This half-shell closes one side of an autosampler's moving arm. Datum: the arm's mid-plane, z=0; x forward, y up from the underside.
- Opposite half: x=−166 to 73; top at y=57 behind x=−105, 45.5 in between, 88.5 ahead of x=33. It ends at z=−0.3; a tongue 1.1 mm inside its outline reaches z=1.2.
- Arm core: pads at z=0 at (46, 66), (19, 32) and (−154, 19.5). There 2.9 mm screws with 5.5 mm heads pass into the opposite half.
- Contents reach z=15.6. The turret enters from below along the whole length.
- Front pulley at (47.5, 24): ends at z=13.6, with a 6 mm clip to z=14.4. Its 4 mm belt must not run off.
- Front wall: the gripper passes below y=50, out to z=5.4; a plate fills y=50 to 79, out to z=14.3.
- The turret's cover stands at z=20.
- Wiped with ethanol; 3,000 a year.

The shell follows the opposite half's outline and reaches z=19, which leaves 1 mm to the turret's cover. With 2.2 mm walls its inside lies at z=16.8, 1.2 mm clear of the contents. The underside is open for the turret. The front wall has a slot for the gripper, out to z=7, and a window for the plate, out to z=14.6.

Three bosses stand on the core's pads. The edge stops at z=0.3, so the screws clamp the core and not the seam. A lip 1 mm thick and 1.5 mm deep closes over the opposite half's tongue, which hides the gap. The screw heads sit in 3 mm recesses.

A collar inside, 11 mm across, ends 0.4 mm from the front pulley. The belt cannot pass that gap, and the collar's 8 mm bore clears the clip.

It is injection moulded in PC-ABS, a tough plastic for covers, with 3° of draft on the walls. Ethanol at the stressed screw bosses has to be tested.

CAD program (CadQuery, mm):

```python
"""Right shell."""

from math import atan2, cos, radians, sin, tan
import cadquery as cq

DRAFT = 0.6
ARM_HALF = 19
SHELL_WALL = 2.2
SEAM_GAP = 0.3
ARM_OUTLINE = [(-166, -10), (73, -10), (73, 88.5), (33.5, 88.5), (28, 45.5), (-100, 45.5), (-105.5, 57), (-162.5, 57)]
SHELL_SCREWS = [(46, 66), (19, 32), (-154, 19.5)]
LIFT_PINION = (47.5, 24)


def outline(points, inset):
    """The corners of a counterclockwise polygon, moved in all round."""
    corners = []
    for (x0, y0), (x1, y1), (x2, y2) in zip(points[-1:] + points[:-1], points, points[1:] + points[:1]):
        a = atan2(y1 - y0, x1 - x0)
        b = atan2(y2 - y1, x2 - x1)
        k = inset / (1 + cos(b - a))
        corners.append((x1 - k * (sin(a) + sin(b)), y1 + k * (cos(a) + cos(b))))
    return corners


def pad(points, z0, z1, angle):
    """A sharp-cornered block from z0 to z1; its sides lean in by the draft angle."""
    low = [cq.Vector(x, y, z0) for x, y in points]
    high = [cq.Vector(x, y, z1) for x, y in outline(points, (z1 - z0) * tan(radians(angle)))]
    loops = [low, high]
    for i in range(len(points)):
        loops.append([low[i - 1], low[i], high[i], high[i - 1]])
    faces = [cq.Face.makeFromWires(cq.Wire.makePolygon(loop, close=True)) for loop in loops]
    return cq.Workplane(obj=cq.Solid.makeSolid(cq.Shell.makeShell(faces)))


def boss(d, z0, z1, angle=DRAFT):
    """A round boss or cored hole, d across at z1 and wider by its draft at z0."""
    root = d / 2 + abs(z1 - z0) * tan(radians(angle))
    return turned([(0, z0), (root, z0), (d / 2, z1), (0, z1)])


def turned(points):
    """Revolves a profile of (radius, height) about Z."""
    return cq.Workplane("XZ").polyline(points).close().revolve(360, (0, 0), (0, 1))


def shell_body(inset, z0=SEAM_GAP):
    body = pad(outline(ARM_OUTLINE, inset), z0, ARM_HALF - inset, 3)
    return body.edges().filter(lambda e: e.Center().z > 1).fillet(3 - inset)


def opening(x0, x1, y0, y1, z1):
    return (
        cq.Workplane("XY", origin=((x0 + x1) / 2, (y0 + y1) / 2, -2))
        .rect(x1 - x0, y1 - y0)
        .extrude(z1 + 2, taper=DRAFT)
    )


# rebate
rebate_outline = outline(ARM_OUTLINE, 1)
rebate = (
    cq.Workplane("XY")
    .placeSketch(cq.Sketch().polygon(rebate_outline + rebate_outline[:1]).vertices().fillet(1.8))
    .extrude(1.8, taper=3)
)

half = shell_body(0).cut(rebate).cut(shell_body(SHELL_WALL, -2))

# The open underside, the gripper's slot and the window for the plate.
half = (
    half.cut(opening(-170, 80, -20, 0.2, ARM_HALF))
    .cut(opening(66, 80, -5, 52, 7))
    .cut(opening(66, 80, 49.5, 79.5, 14.6))
)

for x, y in SHELL_SCREWS:
    half = (
        half.union(boss(6.6, ARM_HALF - 1, 0).translate((x, y, 0)))
        .union(boss(11.2, ARM_HALF - 1, ARM_HALF - 4.7).translate((x, y, 0)))
        .cut(boss(8, ARM_HALF, ARM_HALF - 3, 2).translate((x, y, 0)))
        .cut(boss(3.2, 0, ARM_HALF - 3).translate((x, y, 0)))
    )

# keeps the belt on its pulley
belt_guard = turned([(3.9, ARM_HALF - 1), (4, 14), (5.4, 14), (5.5, ARM_HALF - 1)])
half = half.union(belt_guard.translate((*LIFT_PINION, 0)))

result = half
```
